- Purpose: guide the fixed leg of a small energy chain on a forklift mast, so that it hangs straight while the mast's inner stage rises 1,300 mm.
- Datum: front face of the mast's crossbars for x (positive to the rear), truck centreline for y, floor for z.
- Three crossbars, each 100 mm high, at mid-heights z 150, 590 and 980.
- Chain: 16 mm high, its fixed leg centred at x -15, y 185. It bends toward the centreline at 48 mm radius, and its lowest point is z 212.
- The chain's end bracket, 23 mm wide, is fixed at z 955 with two M5 screws, 20 mm apart in height, into the crossbar's threads.
- The inner stage's cross ties travel past; their cut-outs end at x -35 and y 210.
- Load: the chain's weight and light knocks.
- 40 a year.

The chain needs a wall behind it and one on its outer side. The inner side must stay open, because the chain bends away there. That is the section of an angle, so I saw it from sharp-cornered 30 x 30 x 3 mm S235 and fold nothing. Common rolled angle won't do as it comes: its root radius is 5 mm, which 0.5 mm from the standing leg is still 2.8 mm high and would hold the end bracket off its seat. Any root radius over 0.5 mm must be filed out behind the bracket, from z 930 to 980, before the angle is welded on.

One leg lies flat on the crossbars. The other stands at y 197 to 200, about 4 mm outside the chain and 0.5 mm outside its end bracket. At 30 mm deep it leaves 5 mm to the passing ties in x and 10 mm in y.

It is 850 mm long, from z 170 to 1,020. That reaches all three crossbars for welding and runs 42 mm below the chain's lowest point. Two 5.5 mm holes at z 945 and 965 let the end bracket's screws pass through the leg into the crossbar, so the thin angle needs no thread.

The part in CadQuery (millimetres):

```python
"""Trough. The fixed leg of the energy chain lies in this angle; its corner is on the z axis.

Here x points to the truck's front and y to its centreline; on the truck the corner stands at x 0, y 200. Heights are from the floor.
"""

import cadquery as cq

CLEAR = {3: 3.4, 4: 4.5, 5: 5.5, 6: 6.6, 8: 9, 10: 11, 12: 13.5, 16: 17.5}
SHEET = 3
LOOP_Z = 955
LOOP_HOLES = [(0, -10), (0, 10)]
TROUGH = 30
TROUGH_Z = (170, 1020)

trough = (
    cq.Workplane("XY", origin=(0, 0, TROUGH_Z[0]))
    .polyline([(0, 0), (TROUGH, 0), (TROUGH, SHEET), (SHEET, SHEET), (SHEET, TROUGH), (0, TROUGH)])
    .close()
    .extrude(TROUGH_Z[1] - TROUGH_Z[0])
)
holes = (
    cq.Workplane("YZ", origin=(0, TROUGH / 2, LOOP_Z))
    .pushPoints(LOOP_HOLES)
    .circle(CLEAR[5] / 2)
    .extrude(SHEET)
)

result = trough.cut(holes)
```
